A drone's release hook holds a delivery bag by a single pin, but the bag hangs in two straps. This part joins them and stays with the bag.

- Pin: 5 mm across. It crosses a slot in the hook that is 6 mm wide and reaches 10 mm above the pin's axis. The hook is 40 mm across.
- Straps: webbing 25 x 1.5 mm, centred 65 mm to each side of the pin and running square to the line between them. They must not slip out when slack.
- The bag's lid is 58 mm below the pin.
- Load: 50 N in use; up to 200 N if the bag snags.
- No edge may cut the webbing. Customers handle it too.
- It is left with the customer, so it should be cheap. 100 a year go out with new aircraft.

Pin and straps all lie in one upright plane, so a flat plate does the job with a single cutting step. It is laser-cut from 3 mm 7075, which leaves 1.5 mm on each side in the hook's slot. Its top ends 8 mm above the pin.

The eye is 5.6 mm, loose enough for the pin to draw out. Each strap has a closed slot of 29 x 5 mm, so slack webbing can't leave it, with 5 mm of metal below and at the end.

In a snag each strap pulls 100 N at 65 mm, so 6,500 N mm at the middle. Even if the bar round the eye took that alone, on about 122 mm³, it would see 53 MPa, a tenth of the yield. So I cut a long window, 84 x 8 mm, to save weight.

Tumbling rounds the cut edges, for webbing and for hands.

CAD program (CadQuery, mm):

```python
"""Hanger. It stays with the bag: the slings run through its closed slots, and the release pin through its eye."""

import cadquery as cq

HOOK_PIN = (5, 14)
HANGER_T, HANGER_SEAT, HANGER_SLOT, HANGER_RIM, HANGER_EYE = 3, -16, (29, 5), 5, 5.6
SLING_Y = 65
BOTH = (-1, 1)

end = SLING_Y + HANGER_SLOT[0] / 2 + HANGER_RIM
half = [(8, 8), (end, HANGER_SEAT + HANGER_SLOT[1] + HANGER_RIM), (end, HANGER_SEAT - HANGER_RIM)]

plate = (
    cq.Workplane("XY")
    .polyline(half + [(-x, y) for x, y in half[::-1]])
    .close()
    .extrude(HANGER_T)
    .edges("|Z")
    .fillet(3)
)
window = cq.Workplane("XY").moveTo(0, HANGER_SEAT + 4).slot2D(84, 8).extrude(HANGER_T)
sling_slots = (
    cq.Workplane("XY")
    .pushPoints([(i * SLING_Y, HANGER_SEAT + HANGER_SLOT[1] / 2) for i in BOTH])
    .rect(*HANGER_SLOT)
    .extrude(HANGER_T)
    .edges("|Z")
    .fillet(1.5)
)
eye = (
    cq.Workplane("XY")
    .moveTo(0, (HOOK_PIN[0] - HANGER_EYE) / 2)
    .circle(HANGER_EYE / 2)
    .extrude(HANGER_T)
)

result = plate.cut(window).cut(sling_slots).cut(eye)
```
